Under a lift carriage hangs a safety plate that a foot must be able to raise, so that a switch stops the descent; it has to be light and cover the whole underside. The carriage floor, with x back from the mast and y across, spans x 205 to 500 and y −58 to 335, its rear left corner cut from (463, −55) to (500, 17), and has a tongue to y −243 that narrows from x 232–414 to x 316–396. Four pins with M5 threads hang the plate 8 mm below at (222, −10), (262, 318), (484, 318) and (428, −44); screw heads stick down 14 mm wide at (362, 128), (418, 48) and (426.5, 172.6), and 10.5 mm wide at (394, −45) and (445, 300). Yearly need: 300.

The plate's own weight is most of what a foot has to lift, so it is 3 mm aluminium 5052-H32. It weighs about 1.1 kg; in steel it would be over 3 kg. It is laser-cut flat and powder-coated, with no folds, since it must lie close under the floor.

Its outline follows the carriage floor about 2 mm inside the edge. A foot under any part of that floor therefore meets the plate first, while the plate's edge stays clear of whatever the carriage passes.

The plate has to rise the full 8 mm, and the screw heads above would stop it early. It has 18 mm holes round the larger heads and 14 mm holes round the smaller ones, which leaves nearly 2 mm all round for the pins' play. Four 5.5 mm holes take the hanging screws.

The model, in FreeCAD:

```python
"""Trip plate."""

import FreeCAD as App
import Part
from FreeCAD import Vector
from math import cos, radians, sin, tan

CLEAR = {3: 3.4, 4: 4.5, 5: 5.5, 6: 6.6, 8: 9, 10: 11, 12: 13, 16: 17.5}


def polar(radius, angle, centre=(0, 0)):
    return (centre[0] + radius * cos(radians(angle)), centre[1] + radius * sin(radians(angle)))


def outline(corners):
    """A flat face through corners in x and y. A third number rounds a corner."""
    points, turns = [Vector(c[0], c[1], 0) for c in corners], []
    for a, b, c, corner in zip(points[-1:] + points, points, points[1:] + points[:1], corners):
        back, on, radius = (a - b).normalize(), (c - b).normalize(), sum(corner[2:])
        half = back.getAngle(on) / 2
        middle = (back + on).normalize()
        turns.append([b + back * (radius / tan(half)), b + middle * (radius / sin(half) - radius), b + on * (radius / tan(half))])
    edges = []
    for turn, following in zip(turns, turns[1:] + turns[:1]):
        edges.append(Part.Arc(*turn).toShape())
        edges.append(Part.LineSegment(turn[-1], following[0]).toShape())
    return Part.Face(Part.Wire(edges))


def holes(diameter, points, depth):
    return [Part.makeCylinder(diameter / 2, depth, Vector(x, y, 0)) for x, y in points]


FRAME_X = 205
SKIN_LEFT = -60
TIE_POST = (362, 128)
MODULE = 2
SLOW_TEETH = 77
FAST_TEETH = 22
SLOW_AT, MOTOR_ANGLE = (418, 48), 126
MOTOR_AT = polar(MODULE * SLOW_TEETH, MOTOR_ANGLE, SLOW_AT)
FAST_AT = polar(MODULE * (SLOW_TEETH + FAST_TEETH) / 2, 0, MOTOR_AT)
DANCER_PIVOT = (385, 305)
DANCER_ARM = 55
DANCER_ANGLE = 255
IDLERS = [(394, -45), (445, 300), (384, 0), (399, 122), polar(DANCER_ARM, DANCER_ANGLE, DANCER_PIVOT)]
REEL_AT = (352, -195)
TRIP_T = 3
TRIP_PINS = [(222, -10), (262, 318), (484, 318), (428, -44)]


def reel_tongue(inset=0):
    x, y = REEL_AT
    return [(232 + inset, SKIN_LEFT + 2 + inset, 10), (x - 36 + inset, y - 48 + inset, 30), (x + 44 - inset, y - 48 + inset, 36), (x + 62 - inset, -120, 60), (x + 62 - inset, inset - 55, 2)]


front = FRAME_X + 2
plate = outline([(front, SKIN_LEFT + 4, 8), *reel_tongue(2), (462, -53, 5), (498, 18, 10), (498, 333, 8), (front, 333, 8)]).extrude(Vector(0, 0, TRIP_T))
cutters = holes(CLEAR[5], TRIP_PINS, TRIP_T)
cutters += holes(18, (TIE_POST, SLOW_AT, FAST_AT), TRIP_T)
cutters += holes(14, IDLERS[:2], TRIP_T)

result = plate.cut(cutters)
Part.show(result)
```
